- The thumb piece that unlocks a folding neck: it pulls a steel latch bolt down.
- Datum: the flat recess in the hinge's front, at the height of the bolt's window with the latch shut.
- Recess: about 29 mm wide, from 2.7 mm above the datum to 7.8 mm below; the rounded front stands 1.7 mm proud of it in the middle.
- A slot in the recess, 6.5 mm wide, runs from 2.5 mm above to 4.7 mm below and leads to the bolt.
- Bolt: front face 6.95 mm behind the recess, 2.7 mm thick, with a window 6.05 mm wide and 3.05 mm high, into which the thumb piece is glued.
- Travel: 3 mm down; the bolt may also settle 0.8 mm upward.
- Force: a spring returns it with up to 5 N.
- The slot should not gape below the thumb piece when shut.
- Indoors, handled daily; 2,000 a year.

A thumb needs width and an edge more than height, so the grip is a bar 26 mm wide and 3.6 mm high. It stands 1 mm out of the hinge's rounded front in the middle and 2.4 mm at its ends: enough to feel, little to catch on. Its front edges are chamfered by 0.9 mm.

Bar, cover and peg are one ABS moulding, parted at the back. The peg is 5.95 x 2.95 mm at its tip, with draft toward the bar. It is glued into the bolt's window and ends 0.2 mm short of the bolt's far face, so it can't rub behind it.

With 5 N at the bolt's middle, 8.3 mm from the recess, the peg's root bends to 5 x 8.3 / 10 mm³ = about 4 MPa. ABS carries that easily.

A thin apron, 22 mm wide, reaches 3.8 mm below the bar and hides the slot's lower end by 0.9 mm. A bolt that settles 0.8 mm upward lifts the apron with it, and 0.1 mm of cover remains. An apron that reached only 3 mm below the bar would then let the slot gape by 0.7 mm.

With the latch fully drawn the apron ends 5.6 + 3 = 8.6 mm below the datum, but the recess ends at 7.8 mm. The hinge's designer is asked to run the recess 0.8 mm further down, to 8.6 mm. Without that the latch would stop after 2.2 mm of its 3 mm.

The model, in build123d:

```python
"""Catch slide. The origin lies on the hinge's pivot axis, x runs to the back and z up the neck; the brief's datum is at x = -8.3, z = -27."""

from build123d import *

LIP_W, LIP_X, LIP_Z, LIP_H, RECESS_X, CATCH_TRAVEL = 26, -11, -25.2, 3.6, -8.3, 3  # the latch's thumb slide
CATCH_T = 2.7
CATCH_PEG = (6, 3)
WEDGE_SPARE = 0.8  # the bolt can settle this far upward, and lifts the apron with it
PEG_Z, APRON_END = LIP_Z - LIP_H / 2, LIP_Z - LIP_H - CATCH_TRAVEL - WEDGE_SPARE

with BuildPart() as slide:
    with BuildSketch(Plane.YZ.offset(RECESS_X - 0.1)):
        with Locations((0, PEG_Z)):
            RectangleRounded(LIP_W, LIP_H, 1)
    extrude(amount=LIP_X - RECESS_X + 0.1)
    chamfer(slide.edges().group_by(Axis.X)[0], 0.9)
    with BuildSketch(Plane.YZ.offset(RECESS_X - 0.1)):  # an apron over the peg's slot
        with Locations((0, (PEG_Z + APRON_END) / 2)):
            RectangleRounded(LIP_W - 4, PEG_Z - APRON_END, 0.8)
    extrude(amount=-1.1)
    with BuildSketch(Plane.YZ.offset(CATCH_T / 2 - 0.2)):  # the peg
        with Locations((0, PEG_Z)):
            Rectangle(CATCH_PEG[0] - 0.05, CATCH_PEG[1] - 0.05)
    extrude(amount=RECESS_X - CATCH_T / 2, taper=-0.55)

result = slide.part
```
